- **Job:** stand on a worktop and carry all the other pieces of an open carton rack.
- **Datum:** worktop level, centre of the footprint; x runs left to right, y front to rear, z up.
- **Shelves:** two flat wire loops at z = 37 and 135, 214.4 mm wide in y between wire centres. Their side wires can be held at x = ±162.
- **Side rods:** four, along x, at y = ±106.55 and z = 85 and 183.
- **Top rods:** two, along x, at y = ±39 and z = 229.8, held from above.
- All rods are 329 mm long and held 2.5 mm from each end.
- These neighbours are bare 3.5 mm low-carbon steel wire.
- **Access:** cartons and pans enter along x, so both ends stay open between the shelves.
- **Load:** 20 N on each shelf and on the top pair, 60 N together.
- **Room:** 400 x 250 x 270 mm high.
- The bender cannot bring a wire's ends past each other.
- **Environment:** damp kitchen; the whole rack is coated later.
- **Quantity:** 100,000 a year.

The neighbours ask for an upright near each corner and, over each end, a rail running front to rear to hold the top rods. One closed loop gives all of these, plus two long bottom rails to stand on, with eight right-angle bends.

I use the neighbours' 3.5 mm wire, in C10C steel, so that crossings resistance weld evenly and one coil serves all. Each leg carries 15 N, only 1.6 MPa in compression.

Uprights stand at x = ±162 and y = ±110. There the side rods touch them, while the shelves overlap them by the 0.7 mm that a weld sinks. The end rails, centred at z = 233.25, hold the top rods from above and make the height 235 mm.

Bends have a 6 mm centre-line radius. As the ends cannot lap, they are butt welded in the rear bottom rail. That weld uses 1.5 mm an end, so this rail is bent to 327 mm and closes to the front rail's 324.

The part in CadQuery (millimetres):

```python
"""Frame. Two bottom rails, four uprights and two top rails in one saddle-shaped loop."""

import math

import cadquery as cq

WIRE = 3.5           # steel core of every piece, under the coat
BEND_R = 6           # centre-line radius of every bend
UPSET = 1.5          # wire that a loop's butt weld uses up at each end
HEIGHT = 235         # overall
SPAN = 324           # left to right upright, between centres
DEPTH = 220          # front to rear upright, between centres: three cartons of 60 fit between the side rods
FOOT_Z = WIRE / 2
RAIL_Z = HEIGHT - WIRE / 2


def both_halves(right):
    """The corners on the right, then their mirror images on the left."""
    return right + [(-x, y, z) for x, y, z in reversed(right)]


def frame_corners():
    x, y = SPAN / 2, DEPTH / 2
    return both_halves([(x + UPSET, y, FOOT_Z), (x, y, RAIL_Z), (x, -y, RAIL_Z), (x, -y, FOOT_Z)])


def bend(before, corner, after):
    """Start, middle and end of the bend that rounds a corner."""
    u = (before - corner).normalized()
    v = (after - corner).normalized()
    half = u.getAngle(v) / 2
    setback = BEND_R / math.tan(half)
    middle = corner + (u + v).normalized() * (BEND_R / math.sin(half) - BEND_R)
    return corner + u * setback, middle, corner + v * setback


def closed_path(points):
    """Straights and bends through the corners, back to the start."""
    points = [cq.Vector(*p) for p in points]
    count = len(points)
    bends = [bend(points[i - 1], points[i], points[(i + 1) % count]) for i in range(count)]
    edges = []
    for i, (start, middle, end) in enumerate(bends):
        edges.append(cq.Edge.makeLine(bends[i - 1][2], start))
        edges.append(cq.Edge.makeThreePointArc(start, middle, end))
    return edges


corners = frame_corners()

# A butt weld, dressed flush, closes the loop in the rear bottom rail
centre_line = closed_path(corners)
path = cq.Wire.assembleEdges(centre_line)
section = cq.Plane(origin=centre_line[0].startPoint(), normal=centre_line[0].tangentAt(0))

result = cq.Workplane(section).circle(WIRE / 2).sweep(path, transition="transformed")
```
